A parcel hook on a hexacopter swings on this pin. There are two hooks per aircraft, which makes 100 pins a year.

The pin passes through a printed nylon fork, 12.5 mm wide over all, with a 4.5 mm gap in the middle and 3.2 mm holes. The aluminium hook in that gap is 4 mm thick and has a 3.0 mm reamed hole. It swings 52° at every delivery.

The hook pulls across the pin with 40 N in flight, and with 155 N once if a parachute opens. The pin must not work its way out under rotor vibration, yet a technician should be able to remove it with hand tools. Damp air reaches it, and it gets no regular greasing.

At 155 N, each nylon cheek carries 77.5 N. Acting 3.25 mm from the hook's nearer load point, that bends the pin with 252 N mm, or 100 MPa at 2.95 mm diameter. Stainless 303 stands that, resists damp and turns cleanly, so the whole pin is made and parted off in one chucking.

The diameter leaves 0.05 mm in the hook's reamed hole, enough to swing without rattling. On the nylon, the bearing pressure is 77.5 / (2.95 × 4) = 6.6 MPa.

One end has a head, 5.5 mm across and 1.2 mm thick. The other has a groove, 2.3 mm in diameter and 0.7 mm wide, for a standard E-clip that comes off with pliers. The groove starts 12.9 mm from the head, which gives 0.4 mm of play on a fork of exactly 12.5 mm. Printed nylon can come out 0.3 mm over size, and a 12.8 mm fork still has 0.1 mm. If the groove started at 12.6 mm, that fork would cover 0.2 mm of it and leave 0.5 mm, too little for the 0.6 mm clip. Two millimetres of pin beyond the start of the groove, chamfered at the tip, back up the clip and help the pin in.

CAD program (OpenSCAD, mm):

```openscad
// Hook pin.

$fn = 96;

pin_d = 2.95;
pivot_grip = 12.9;  // clears a 12.5 fork printed 0.3 over size

// head diameter and height
head = 5.5;
high = 1.2;

// DIN 6799 groove
groove = 2.3;
wide = 0.7;

pin_tail = 2;

module pin(grip) {
    r = pin_d / 2;
    end = grip + pin_tail;

    rotate_extrude()
        polygon([
            [0, -high], [head / 2, -high], [head / 2, 0], [r, 0],
            [r, grip], [groove / 2, grip], [groove / 2, grip + wide],
            [r, grip + wide], [r, end - 0.3], [r - 0.3, end], [0, end]
        ]);
}

pin(pivot_grip);
```
